We need a seat for the battery of a wheeled indoor robot, 20 a year. The pack is 90 mm fore and aft, 190 across and 135 high, and weighs 3.6 kg. It stands on a flat steel chassis.

Datum is the pack's centre on the chassis:
- The chassis has M4 nuts at 54 mm fore and aft by 82 mm to each side.
- Two 25 mm straps, 50 mm to each side of the centre, run round the pack and down through the chassis close to its front and rear faces. They hold the pack down; your part keeps it from wandering.
- Frame posts begin 102 mm to each side.
- Ahead of the pack a motor hangs over the chassis. From 52 to 62 mm forward, keep below 8 mm.

The pack is lifted in from the rear, with 26 mm between its top and the deck. Hard stops and a ramp together push it sideways with about 10 N.

The straps take the lifting loads, so the tray only has to locate 3.6 kg against 10 N. Sheet of 1.5 mm in 5052-H32 is enough, and this alloy bends without cracking at a 1.6 mm inside radius. One laser-cut blank with four bends does the job without tooling.

The floor matches the pack, 90 × 190 mm. Four tabs reach out to the M4 nuts, clear of the pack, so the screws can be driven before it goes in. On each side a flange stands 13 mm high over all: low enough to lift the pack over. The inner faces stand 1.6 mm off the pack, which leaves room for the bend radius under its edge.

The front and rear flanges are only 60 mm wide. They end 30 mm from the centre line and the tabs begin at 74, so each strap, from 37.5 to 62.5 mm, passes freely between them. The side flanges are 80 mm wide.

The part in CadQuery (millimetres):

```python
"""Battery tray. A floor with four screw tabs; a flange stands up at each side of the pack."""

import cadquery as cq

THIN = 1.52
BATTERY = (90, 190, 135)
TRAY_LEG, TRAY_TAB, TRAY_TAB_Y, TRAY_BEND_R, TRAY_FLANGES = 13, 16, 82, 1.6, (60, 80)
CLEAR = {3: 3.4, 4: 4.5, 5: 5.5}


def four(x, y):
    return [(-x, -y), (-x, y), (x, -y), (x, y)]


TRAY_SCREWS = four((BATTERY[0] + TRAY_TAB) / 2 + 1, TRAY_TAB_Y)


def tray_flange(width):
    """Its inner face lies on x = 0."""
    return (
        cq.Workplane("XZ")
        .moveTo(-TRAY_BEND_R - 1, 0)
        .lineTo(-TRAY_BEND_R, 0)
        .tangentArcPoint((THIN, THIN + TRAY_BEND_R), relative=False)
        .lineTo(THIN, TRAY_LEG)
        .lineTo(0, TRAY_LEG)
        .lineTo(0, THIN + TRAY_BEND_R)
        .tangentArcPoint((-TRAY_BEND_R, THIN), relative=False)
        .lineTo(-TRAY_BEND_R - 1, THIN)
        .close()
        .extrude(width / 2, both=True)
    )


def tray_floor():
    tabs = (
        cq.Workplane("XY")
        .rarray(1, 2 * TRAY_TAB_Y, 1, 2)
        .rect(BATTERY[0] + 2 * TRAY_TAB + 2, TRAY_TAB)
        .extrude(THIN)
        .edges("|Z")
        .fillet(4)
    )
    return (
        cq.Workplane("XY")
        .rect(*BATTERY[:2])
        .extrude(THIN)
        .union(tabs)
        .faces(">Z")
        .workplane(origin=(0, 0, 0))
        .pushPoints(TRAY_SCREWS)
        .hole(CLEAR[4])
    )


tray = tray_floor()
for turn, size, width in zip((0, 90), BATTERY, TRAY_FLANGES):
    flange = tray_flange(width).translate((size / 2 + TRAY_BEND_R, 0, 0))
    for angle in (turn, turn + 180):
        tray = tray.union(flange.rotate((0, 0, 0), (0, 0, 1), angle))

result = tray
```
